Two M3 screws, one from each side, clamp the tilt of a small camera cradle by squeezing its thin ears against the plates outside them. This part goes between the ears and takes both screws.

Datum: the cradle's tilt axis at mid-width; x left, y backward, z up, in mm.
- The ears' inner faces are at x ±9.6; each ear is 2.4 thick, and rounded 9 across about the screws.
- Screw axis: y 13.2, z -2.8. The screws reach in to x ±4.2.
- The cradle's floor is at z -9.6, and ends at about y 14.5.
- The camera's back is at y 8.5 and must not be pressed.
- The screws are slackened and tightened often, by hand, from one side at a time.
- 150 a year.

Without something solid between them, the ears would bend inward and press on the camera. The block is 19.2 mm wide and fills the space from ear to ear. Each screw pulls on the insert in its own side, and so grips plate and ear between its head and the block. Its front stands at y 9.2, 0.7 mm behind the camera.

A screw being tightened tries to turn the block. It therefore has a flat foot that lies on the cradle's floor. But the foot ends under the screw axis, so the floor stops only the turn that the right screw gives when tightened. The left screw swings the foot forward, and if the foot were only flat, its lower edge would press on the camera after 6°.

So the foot has a rib from side to side, 1 mm high, from y 10.2 to 12.2, which stands in a groove of the floor. The rib stops the swing after 0.2 mm, with 0.5 mm left to the camera, and no spanner is needed. A front only 0.2 mm behind the camera would have nothing to spare.

The cradle's designer is asked for the groove: from ear to ear, 2.4 mm wide, from y 10 to 12.4, and 1.2 mm deep. Without it the block would stand 1 mm too high for the screws. The block goes in a little high and is set down into the groove. Behind the screw axis it is rounded to 9 mm, like the ears.

Screws that are worked often would wear a thread cut in plastic. Each side has a hole for a brass insert 5.7 mm long, in which the screw engages by 5.4 mm. The clearance hole runs on behind the inserts, for the melt.

The block is powder printed in PA12, on its side, so that the insert holes come out round.

The part in build123d (millimetres):

```python
"""Tilt block. The nut of the tilt clamp: fills the room between the cradle's ears, and lies on its floor with a rib in a groove, so that it can't turn."""

import math
from build123d import *

GAP = 0.2  # between prints that go into each other
LEAD_IN = 0.5
M3_CLEAR = 3.4
INSERT_D, INSERT_L, LONG_INSERT_L = 4, 4, 5.7  # M3 heat-set inserts
CLAMP_R, CLAMP_ANGLE = 13.5, 12  # the screws that clamp the tilt lie behind the pivot, this far below the camera's axis
CLAMP_D = 9
CAMERA_W, CAMERA_BACK = 19, 8.5  # micro FPV camera, M2 in each side
CAMERA_ROOM = CAMERA_W + GAP
FRONT_GAP = 0.7  # behind the camera; the rib's play takes 0.2 of it
FOOT_RIB, FOOT_RIB_H = (10.2, 12.2), 1  # stands in a groove of the cradle's floor, with GAP before, behind and below it
UP = (Align.CENTER, Align.CENTER, Align.MIN)
CUT = Mode.SUBTRACT
SIDES = (1, -1)


def polar(r, angle, about=(0, 0)):
    return about[0] + r * math.cos(math.radians(angle)), about[1] + r * math.sin(math.radians(angle))


def outline(points, radius=0, grow=0):
    """A polygon, grown or shrunk, with round corners."""
    with BuildSketch() as sketch:
        Polygon(*points, align=None)
        if grow:
            offset(amount=grow, kind=Kind.INTERSECTION)
        if radius:
            fillet(sketch.vertices(), radius)
    return sketch.sketch


def prism(sketch, start, end, plane=Plane.XY, mode=Mode.ADD):
    """Extrudes a sketch between two heights over a plane."""
    return extrude(plane.offset(start) * sketch, amount=end - start, dir=plane.z_dir, mode=mode)


def rounds(places, d, start, end, plane=Plane.XY, mode=Mode.ADD):
    """Round bosses, or holes, between two heights over a plane."""
    with Locations(plane.offset(min(start, end))), Locations(*places):
        Cylinder(d / 2, abs(end - start), align=UP, mode=mode)


def bores(places, d, mouth, end, plane=Plane.XY, lead=LEAD_IN):
    """Holes with a lead-in at their mouth."""
    rounds(places, d, mouth, end, plane, CUT)
    radii = (d / 2 + lead, d / 2) if end > mouth else (d / 2, d / 2 + lead)
    with Locations(plane.offset(mouth if end > mouth else mouth - lead)), Locations(*places):
        Cone(*radii, lead, align=UP, mode=CUT)


def insert_holes(places, mouth, end, plane=Plane.XY, length=INSERT_L):
    """The insert stops on a step, and the melt goes on past it."""
    bores(places, INSERT_D, mouth, mouth + math.copysign(length, end - mouth), plane, 0.3)
    rounds(places, M3_CLEAR, mouth, end, plane, CUT)


def circles(places, d):
    with BuildSketch() as sketch:
        with Locations(*places):
            Circle(d / 2)
    return sketch.sketch


ACROSS = Plane.YZ
CLAMP = polar(CLAMP_R, -CLAMP_ANGLE)

half, front = CAMERA_ROOM / 2, CAMERA_BACK + FRONT_GAP
with BuildPart() as nut:
    rib = [(FOOT_RIB[0], -half), (FOOT_RIB[0], -half - FOOT_RIB_H), (FOOT_RIB[1], -half - FOOT_RIB_H), (FOOT_RIB[1], -half)]
    side = [(CAMERA_BACK, -half), *rib, (13.2, -half), polar(CLAMP_D / 2, -35, CLAMP), polar(CLAMP_D / 2, 90, CLAMP), (CAMERA_BACK, CLAMP[1] + CLAMP_D / 2)]
    prism(outline(side) + circles([CLAMP], CLAMP_D), -half, half, ACROSS)
    split(bisect_by=Plane.XZ.offset(-front), keep=Keep.BOTTOM)  # cuts the front flat, as the round about the screws would reach past it
    chamfer(nut.faces().sort_by(Axis.Y)[0].edges().filter_by(Axis.Z), LEAD_IN)
    for s in SIDES:
        insert_holes([CLAMP], s * half, 0, ACROSS, LONG_INSERT_L)

result = nut.part
```
